Wheel for the radial blower of an accelerator card, to move about 9 l/s at up to 5,500 rpm, day and night, in air of 35 °C. It turns clockwise seen from the inlet.

Heights in mm from the deck that the motor stands on:
- Motor's rotor: a cup Ø40, from 6.5 up to a flat top at 21.5, top edge chamfered 1.5. Fixed motor base Ø38, up to 5.5.
- Roof underside at 23.7, with a Ø75 inlet on the axis.
- Fixed side walls 41.7 or more from the axis.
- Running gap to fixed parts: at least 1 mm.
- A Ø40 trim disc, 1.9 thick, is stuck flat on the hub and must stay under 25.7.

Make 30,000 a year.

Fifty-three thin blades at this volume call for injection moulding. PBT-GF30 V0 is stiff and flame retardant, and the rim's 23 m/s gives only about 0.8 MPa of hoop stress.

Everything follows the mould's pull. Blades thin from 1.6 mm at the root to 1.1 mm at the tip. The tie ring that joins the tips lies outside the disc, so the mould opens without slides. The ring is 81.4 mm across and its top is 1.1 mm below the roof.

Blades curve forward, for more pressure at a given speed, and their leading edges lean outward toward the inlet.

The hub fits over the rotor with a straight seat 3 mm long and 0.1 mm of play on diameter. That centres it; the bore opens out below, so the rest slides on freely. Seat and roof are bonded.

The sprue is cut off inside a well 0.6 mm deep, so the trim disc lies flat.

CAD program (FreeCAD, mm):

```python
"""Impeller. Heights count from its underside, which runs 2.6 above the deck. Forward-curved blades for clockwise running; the hub's short straight seat centres it on the motor's rotor, and seat and roof are bonded."""

import math

import FreeCAD as App
import Part
from FreeCAD import Vector

IMPELLER_WALL = 1.6
HUB_D = 44
HUB_H = 20.5
BLADES, BLADE_H, BLADE_ROOT, BLADE_INLET, BLADE_ARC = 53, 20, 1.6, (30.8, 34), [(30, 0), (35, 0.8), (41, -2.8)]
DISC_R, RING_R, RING_T, RING_Z = 38.3, 39.3, 1.4, 17.2  # the tie ring lies outside the disc
CAP_D = 40
GATE_WELL = (2.5, 4.5, 0.6)  # radius of floor and rim, depth: the sprue is cut off in it, clear of the cap
ROTOR_D = 40
ROTOR_PLAY = 0.1

AXIS = Vector(0, 0, 1)


def rounded(corners):
    """A face through corners (x, z) or (x, z, their own radius)."""
    points = [Vector(c[0], 0, c[1]) for c in corners]
    bends = []
    for i, c in enumerate(corners):
        p = points[i]
        if len(c) > 2:
            u = (points[i - 1] - p).normalize()
            v = (points[(i + 1) % len(points)] - p).normalize()
            half = u.getAngle(v) / 2
            reach = c[2] / math.tan(half)
            middle = p + (u + v).normalize() * (c[2] / math.sin(half) - c[2])
            bends.append([p + u * reach, middle, p + v * reach])
        else:
            bends.append([p])
    edges = []
    for i, bend in enumerate(bends):
        edges.append(Part.LineSegment(bends[i - 1][-1], bend[0]).toShape())
        if len(bend) > 1:
            edges.append(Part.Arc(*bend).toShape())
    return Part.Face(Part.Wire(edges))


hub, bore, w, rim = HUB_D / 2, (ROTOR_D + ROTOR_PLAY) / 2, IMPELLER_WALL, RING_R + RING_T
well_floor, well_rim, well_z = *GATE_WELL[:2], HUB_H - GATE_WELL[2]

# the leading edge leans outward
blade_outline = rounded(
    [(BLADE_INLET[0], 0), (rim - 0.5, 0), (rim - 0.5, BLADE_H), (BLADE_INLET[1] + 1, BLADE_H), (BLADE_INLET[1], BLADE_H - 1.5)]
)
blade_outline.translate(Vector(0, -5, 0))
blade_outline = blade_outline.extrude(Vector(0, 10, 0))

# both sides of a blade are cones about the centre of its arc
arc = Part.Circle(*[Vector(x, y, w / 2) for x, y in BLADE_ARC])
outer, inner = arc.Radius + BLADE_ROOT / 2, arc.Radius - BLADE_ROOT / 2
draft = BLADE_H * math.tan(math.radians(0.8))
blade = (
    Part.makeCone(outer, outer - draft, BLADE_H, arc.Center)
    .cut(Part.makeCone(inner, inner + draft, BLADE_H, arc.Center))
    .common(blade_outline)
)
blades = [blade.rotated(Vector(0, 0, 0), AXIS, i * 360 / BLADES) for i in range(BLADES)]

disc = rounded(
    [(0, well_z), (0, HUB_H - w), (bore - 1, HUB_H - w), (bore, HUB_H - w - 1), (bore, HUB_H - w - 4), (bore + 0.3, HUB_H - w - 4.3), (bore + 0.5, 5.2, 2), (28.5, 0, 3), (rim + 1, 0),
     (rim + 1, w), (29, w, 2), (hub + 0.2, 6, 1), (hub, HUB_H - 1.8), (CAP_D / 2 + 0.2, HUB_H), (well_rim, HUB_H), (well_floor, well_z)]
).revolve(Vector(0, 0, 0), AXIS, 360)
ring = rounded(
    [(RING_R, RING_Z), (rim, RING_Z), (rim - 0.1, BLADE_H), (RING_R + 0.1, BLADE_H)]
).revolve(Vector(0, 0, 0), AXIS, 360)

# disc and blades end on one cone under the tie ring
outside = rounded(
    [(DISC_R, 0), (rim + 2, 0), (rim + 2, RING_Z), (RING_R, RING_Z)]
).revolve(Vector(0, 0, 0), AXIS, 360)

result = disc.multiFuse([ring] + blades).cut(outside).removeSplitter()
Part.show(result)
```
